Each paint tray rests on four adjustable arms that spin at up to 100 rpm. Design the small seat at the end of an arm: it supports the tray's edge and stops the tray from sliding outward.

The arm's end is a 20 x 20 mm stainless tube, and the seat is welded on top of it. The tray's edge is straight and lies across the tube. A loaded tray weighs 15 kg; if it is warped, two seats carry it all, 75 N each, possibly at one end of the seat. A tray set off centre pushes outward with up to 20 N.

The seat must not hide parts from the spray more than it has to. Paint builds up and is stripped off. The spray is electrostatic, and the seats are the tray's only path to earth. With sixteen on a machine, that makes 960 a year.

A seat and a stop make an L, so one fold in a strip of 2 mm sheet is enough. 304 stainless welds to the stainless tube and survives stripping. Left bare, it also earths the tray. Paint under the tray's edge insulates it, and a charged tray can spark and light solvent vapour, so the seats must be stripped before the tray's resistance to earth passes 1 megohm.

Both legs are 20 mm outside. The flat one lies on the tube, and the upright one leaves a lip 18 mm high, low enough to shade little of the work. The 52 mm width steadies a straight tray edge and overhangs the tube by 16 mm on each side.

With 75 N at one end, the overhang bends with 1.2 N m. The 20 x 2 mm leg alone would see 90 MPa, below the 205 MPa yield of 304, and the upright leg stiffens it further. A 20 N push at the lip's top gives about 10 MPa. There are no holes, as welding holds it.

The model, in CadQuery:

```python
"""Tray tab."""

import cadquery as cq

TAB_T, TAB_W = 2, 52
TAB_L = 20
BEND_R = TAB_T  # inside the bend

tab = (
    cq.Workplane("XZ")
    .polyline([
        (-TAB_L, 0),
        (0, 0),
        (0, TAB_L),
        (-TAB_T, TAB_L),
        (-TAB_T, TAB_T),
        (-TAB_L, TAB_T),
    ])
    .close()
    .extrude(TAB_W / 2, both=True)
)
tab = tab.edges("|Y").edges("<Z and >X").fillet(BEND_R + TAB_T)
tab = tab.edges("|Y").edges(cq.selectors.NearestToPointSelector((-TAB_T, 0, TAB_T))).fillet(BEND_R)

result = tab
```
